The foot of a hollow rotary motor carries a steel tube and an iron drum on one axis; their stators leave 0.12 mm to a rotor between them. Heights run from the mounting face and angles from the lead exit: the machine has six M6 on a 196 mm circle from 30°; the drum (bore 155, outside 174) stands at 20 mm with six M5 threads on 164 from 30°; the tube (55.96 outside) stands at 15 mm with six M4 threads on 49.5 from 0°; radial slots 3.02 wide and 7 deep clock the drum (180° on 164) and tube (30° on 49.5). Keep a 35 mm passage, clear wiring that hangs to 19 mm at radii 62 to 69, lead six 1.5 mm and two 1 mm wires out under the rotor beneath a strap (two M3, radius 55.5, 11 mm either side), and carry 3,700 N, 60 N m tilt and 39 N m torque, warm and dry, 1,000 a year.

Two carriers must share one axis, so both pilots are turned in one chucking, from a slice of 6061-T6 bar. A 155.04 mm spigot enters the drum and a 55.92 mm recess takes the tube, each 0.04 mm tight. Aluminium grows more than iron, so warmth tightens the spigot. It loosens the recess, where the six screws must then help.

Two 3 mm dowels enter the radial slots and set only the angle. The floor lies at 18 mm, 1 mm below the hanging wires. A groove 14 mm wide and 1.6 mm deep sinks the eight leads into it, and a 20 mm gap in the spigot lets them out.

Screw heads sit in counterbores from below, so the mounting face stays flat. Beside the 40 mm bore the M4 counterbores leave only 0.75 mm of wall, and 0.45 mm at the chamfered edge. The six 7.5 mm mounting holes open to 8.5 mm at the top, so a bare 10 mm M6 head would bear on 22 mm². At 9 kN of preload that is about 410 MPa, and 6061-T6 yields near 275 MPa. Each M6 therefore goes in on a hard 12 mm washer, which brings it down to 160 MPa and lies 5 mm clear of the drum. The part is anodised with its seats masked, to keep the fits and the earth path.

The part in FreeCAD (millimetres):

```python
"""Base."""

import FreeCAD as App
import Part
from FreeCAD import Vector
from math import cos, dist, radians, sin, tan

EDGE = 0.3
LEAD_IN = 0.5
BOND_PLAY = 0.04
PILOT_GRIP = 0.04  # both pilots of the base are fine turned and gauged to JS6/js6, and so centre the two stators
TAP_DRILL = {3: 2.5, 4: 3.3, 5: 4.2}
CLEARANCE = {3: 3.4, 4: 4.5, 5: 5.5}
COUNTERBORE = {3: (6, 3.4), 4: (8, 4.4), 5: (10, 5.4)}  # diameter and depth for ISO 4762 heads
DRILL_PAST, DRILL_POINT = 2.5, 140  # a blind hole runs on past its thread
DOWEL_D = 3
DOWEL_DEPTH = 7
DOWEL_SEAT = DOWEL_D - 0.02  # for a pressed end
BORE = 40
FLANGE_D, FLANGE_T = 210, 20
MOUNT_PCD, MOUNT_HOLE, MOUNT_ANGLE = 196, 7.5, 15  # each M6 goes in on a hard 12 mm washer
FLOOR_Z, TUBE_FOOT = 18, 15  # the floor under the motor, and the recess that centres the tube
SPIGOT_ID, SPIGOT_TOP = 146, 24  # the aluminium spigot stands inside the iron housing, so that warmth tightens it
GROOVE_FROM, GROOVE_TO, GROOVE_W, GROOVE_DEPTH = 38, 71, 14, 1.6  # lead groove under the rotor
STRAP_R = 55.5
STRAP_PITCH = 22
STRAP_THREAD = 8
FOOT_PCD, BODY_DOWEL_ANGLE = 164, 225
TUBE_D = 56
TUBE_DOWEL_ANGLE = 30
CLAMP_PCD = 49.5
STATOR_D = 155
BOX_ANGLE = 45
WINDOW_W = 20
WINDOW_H = 12
SPIGOT_D, RECESS_D = STATOR_D + PILOT_GRIP, TUBE_D - BOND_PLAY - PILOT_GRIP
BASE_SECTION = [
    (BORE, 0, EDGE), (FLANGE_D, 0, LEAD_IN), (FLANGE_D, FLANGE_T, LEAD_IN), (SPIGOT_D, FLANGE_T), (SPIGOT_D, SPIGOT_TOP, LEAD_IN),
    (SPIGOT_ID, SPIGOT_TOP, LEAD_IN), (SPIGOT_ID, FLOOR_Z), (RECESS_D, FLOOR_Z, EDGE), (RECESS_D, TUBE_FOOT), (BORE, TUBE_FOOT, LEAD_IN)]


def polar(r, angle):
    return r * cos(radians(angle)), r * sin(radians(angle))


def circle_of(pcd, count, first=0):
    return [polar(pcd / 2, first + 360 * k / count) for k in range(count)]


MOUNT_HOLES = circle_of(MOUNT_PCD, 6, MOUNT_ANGLE - BOX_ANGLE)
FOOT_HOLES = circle_of(FOOT_PCD, 6, MOUNT_ANGLE - BOX_ANGLE)
TUBE_HOLES = circle_of(CLAMP_PCD, 6)
BODY_DOWEL = polar(FOOT_PCD / 2, BODY_DOWEL_ANGLE - BOX_ANGLE)
TUBE_DOWEL = polar(CLAMP_PCD / 2, TUBE_DOWEL_ANGLE)
STRAP_HOLES = [(STRAP_R, side * STRAP_PITCH / 2) for side in (-1, 1)]


def corners(section):
    """A section as (radius, height) points, with its chamfers cut."""
    plain = [(p[0] / 2, p[1]) for p in section]
    points = []
    for k, (here, given) in enumerate(zip(plain, section)):
        if len(given) == 2:
            points.append(here)
            continue
        for other in (plain[k - 1], plain[(k + 1) % len(plain)]):
            share = given[2] / dist(here, other)
            points.append(tuple(a + (b - a) * share for a, b in zip(here, other)))
    return points


def turned(section):
    points = [Vector(r, 0, z) for r, z in corners(section)]
    face = Part.Face(Part.makePolygon(points + points[:1]))
    return face.revolve(Vector(0, 0, 0), Vector(0, 0, 1), 360)


def blind_hole(d, depth, thread=0, mouth=EDGE):
    """A drilled hole below z = 0 with a chamfered mouth; with thread, tapped to that depth."""
    drill, end = (TAP_DRILL[d], thread + depth) if thread else (d, depth)
    tapped = [(d, -thread), (drill, -thread)] if thread else []
    point = drill / 2 / tan(radians(DRILL_POINT / 2))
    return turned([(0, 0), (d + 2 * mouth, 0), (d, -mouth), *tapped, (drill, -end), (0, -end - point)])


def at(shape, z, points):
    return [shape.translated(Vector(x, y, z)) for x, y in points]


base = turned(BASE_SECTION)

r = GROOVE_W / 2
x1, x2 = GROOVE_FROM + r, GROOVE_TO - r
slot = Part.Wire([
    Part.LineSegment(Vector(x1, -r, FLOOR_Z), Vector(x2, -r, FLOOR_Z)).toShape(),
    Part.Arc(Vector(x2, -r, FLOOR_Z), Vector(GROOVE_TO, 0, FLOOR_Z), Vector(x2, r, FLOOR_Z)).toShape(),
    Part.LineSegment(Vector(x2, r, FLOOR_Z), Vector(x1, r, FLOOR_Z)).toShape(),
    Part.Arc(Vector(x1, r, FLOOR_Z), Vector(GROOVE_FROM, 0, FLOOR_Z), Vector(x1, -r, FLOOR_Z)).toShape()])
base = base.cut(Part.Face(slot).extrude(Vector(0, 0, -GROOVE_DEPTH)))

# the leads pass through the spigot
window = Part.makeBox(WINDOW_W, WINDOW_W, WINDOW_H, Vector(SPIGOT_D / 2 - WINDOW_W / 2, -WINDOW_W / 2, FLANGE_T))
base = base.cut(window)

mount = Part.makeCylinder(MOUNT_HOLE / 2, FLANGE_T - LEAD_IN).fuse(
    Part.makeCone(MOUNT_HOLE / 2, MOUNT_HOLE / 2 + LEAD_IN, LEAD_IN, Vector(0, 0, FLANGE_T - LEAD_IN)))
holes = at(mount, 0, MOUNT_HOLES)
for size, places, thickness in ((5, FOOT_HOLES, FLANGE_T), (4, TUBE_HOLES, TUBE_FOOT)):
    head_d, head_depth = COUNTERBORE[size]
    screw = Part.makeCylinder(head_d / 2, head_depth).fuse(
        Part.makeCylinder(CLEARANCE[size] / 2, thickness - head_depth, Vector(0, 0, head_depth)))
    holes += at(screw, 0, places)
dowel = blind_hole(DOWEL_SEAT, DOWEL_DEPTH)
holes += at(dowel, FLANGE_T, [BODY_DOWEL]) + at(dowel, TUBE_FOOT, [TUBE_DOWEL])
holes += at(blind_hole(3, DRILL_PAST, STRAP_THREAD), FLOOR_Z, STRAP_HOLES)

result = base.cut(holes).removeSplitter()
Part.show(result)
```
